The doors of our transformer room have louvres, and behind each group of them I want a guard that stops fingers and objects but lets the cooling air through.

A group has eight louvres in two columns. Each louvre is 170 mm long and 30 mm high. The columns lie 128 mm to each side of the group's centre, with four rows at 45 mm pitch. Every louvre opens downward, through a mouth of about 12.6 cm². The guard lies on the flat inside of the door's sheet. From the group's centre it has 235 mm of room to each side and 115 mm up and down, before it meets door fittings or the seal.

Protection is IP23, so a 12.5 mm ball must not get in; the louvres themselves turn the rain. Outdoor air, -45 to +40 °C. Each station has eight such groups, which makes 480 guards a year.

Air is scarce here, so the guard must not be the narrowest point. It has two columns of 17 slots, each 160 x 7 mm. Air passes only where slots face a louvre: 21 mm of slot height at each, or 8 x 2.1 x 16 = 269 cm² in all. The eight louvre mouths together have 8 x 12.6 = 101 cm², so the louvres still set the flow.

A slot 7 mm high stops the 12.5 mm ball with margin. At 10 mm pitch, bars 3 mm high remain between slots. The slotted field is 167 mm high and so covers the four louvre rows, which take 165 mm.

The sheet measures 450 x 200 mm. It reaches 12 mm past the louvres at each side and 17.5 mm above and below, which leaves a plain border to weld to the door. It carries no load, so 1 mm DC01 will do. The slots are laser-cut, and the screen is powder coated together with its door.

The part in build123d (millimetres):

```python
"""Vent screen. Slotted sheet behind the upper or the lower louvres of a leaf"""

from build123d import *

LOUVRE_L = 170
LOUVRE_PITCH = 45
LOUVRE_ROWS = 4
LOUVRE_X = 128
SCREEN_T = 1
X, Y, Z = Vector(1, 0, 0), Vector(0, 1, 0), Vector(0, 0, 1)
CUT = Mode.SUBTRACT


def sweep_straight(sketch, axis, start, end, mode=Mode.ADD):
    plane, way = {"X": (Plane.YZ, X), "Y": (Plane.XZ, Y), "Z": (Plane.XY, Z)}[axis]
    extrude(Pos(way * start) * plane.location * sketch, amount=end - start, dir=way, mode=mode)


def outline(points):
    """A polygon; a third number in a point rounds that corner."""
    with BuildSketch(mode=Mode.PRIVATE) as sketch:
        with BuildLine():
            Polyline([p[:2] for p in points], close=True)
        make_face()
        for u, v, radius in (p for p in points if len(p) == 3):
            fillet(sketch.vertices().sort_by_distance((u, v, 0))[0], radius)
    return sketch.sketch


def prism(axis, points, start, end, mode=Mode.ADD):
    sweep_straight(outline(points), axis, start, end, mode)


def oblong(u0, u1, v0, v1, radius=0):
    return [(u, v, radius) if radius else (u, v) for u, v in ((u0, v0), (u1, v0), (u1, v1), (u0, v1))]


def centred(u, v, w, h, radius=0):
    return oblong(u - w / 2, u + w / 2, v - h / 2, v + h / 2, radius)


def pair(u, v=0):
    return [(-u, v), (u, v)]


with BuildPart() as part:
    prism("Y", centred(0, 0, 2 * LOUVRE_X + LOUVRE_L + 24, LOUVRE_ROWS * LOUVRE_PITCH + 20), 0, SCREEN_T)
    with BuildSketch(Plane.XZ):
        with Locations(*pair(LOUVRE_X)):
            with GridLocations(0, 10, 1, 17):
                Rectangle(LOUVRE_L - 10, 7)
    extrude(amount=-SCREEN_T, mode=CUT)

result = part.part
```
